A magnetic sensor reads the angle of a servo motor's steel shaft. We need the small carrier that holds its magnet on the shaft's end.

With z = 0 at the shaft's end face, pointing to the sensor:
- Shaft: 5.96 mm in diameter from z = -5 to 0, after an 8 mm shoulder.
- Magnet: disc 8 x 3 mm, magnetised across its diameter. Its outer face belongs at z = 5, which leaves 1 mm of air to the sensor; up to 1.5 mm still works.
- The carrier turns in a hole through a wall, from z = -4.8 to -2.5. The hole is 14 mm wide and narrows to 13.6 mm toward the sensor.
- Steel must not draw off the magnet's field.
- Both joints are bonded, the shaft's first.
- Up to 5,400 rpm and 105 °C; no outside load.
- One per motor, 3,000 motors a year.

The carrier must be non-magnetic and stand 105 °C, so it is turned from aluminium bar. Shaft seat and magnet seat lie on one axis, the shaft's seat being cut first.

The shaft seat is 6 mm in diameter and 4 mm deep, which leaves 0.02 mm a side for adhesive. The carrier therefore begins at z = -4, 1 mm off the shaft's shoulder. A 2 mm web keeps the steel away from the magnet and stops against the shaft's end, so the axial position needs no gauge. Beyond it, a seat 8.1 mm in diameter and 3 mm deep puts the magnet's face level with the rim, at z = 5.

A 2 mm hole through the web lets air out as the shaft enters the glued seat. The outside is a plain 11 mm cylinder: 1.45 mm of wall round the magnet, and at least 1.3 mm clear of the hole that it turns in.

CAD program (CadQuery, mm):

```python
"""Encoder hub. Here z = 0 is the mouth of the shaft's seat, which the brief has at z = -4."""

import cadquery as cq

BREAK = 0.3
BODY_L = 106
STUB_D = 6
STUB_END = 112
ENCODER_HUB_Z, ENCODER_HUB_D, HUB_WEB, HUB_VENT_D = 2, 11, 2, 2
ENCODER_MAGNET_T = 3
MAGNET_SEAT_D = 8.1


def profile(*points):
    """Half a section through the axis, from (diameter, z) points."""
    return cq.Workplane("XZ").polyline([(d / 2, z) for d, z in points]).close()


HUB_SEAT = STUB_END - BODY_L - ENCODER_HUB_Z
MAGNET_SEAT_Z = HUB_SEAT + HUB_WEB
HUB_L = MAGNET_SEAT_Z + ENCODER_MAGNET_T

hub = profile(
    (STUB_D + 2 * BREAK, 0), (ENCODER_HUB_D, 0), (ENCODER_HUB_D, HUB_L), (MAGNET_SEAT_D + 2 * BREAK, HUB_L), (MAGNET_SEAT_D, HUB_L - BREAK),
    (MAGNET_SEAT_D, MAGNET_SEAT_Z), (HUB_VENT_D, MAGNET_SEAT_Z), (HUB_VENT_D, HUB_SEAT), (STUB_D, HUB_SEAT), (STUB_D, BREAK),
).revolve(360, (0, 0, 0), (0, 1, 0))

result = hub
```
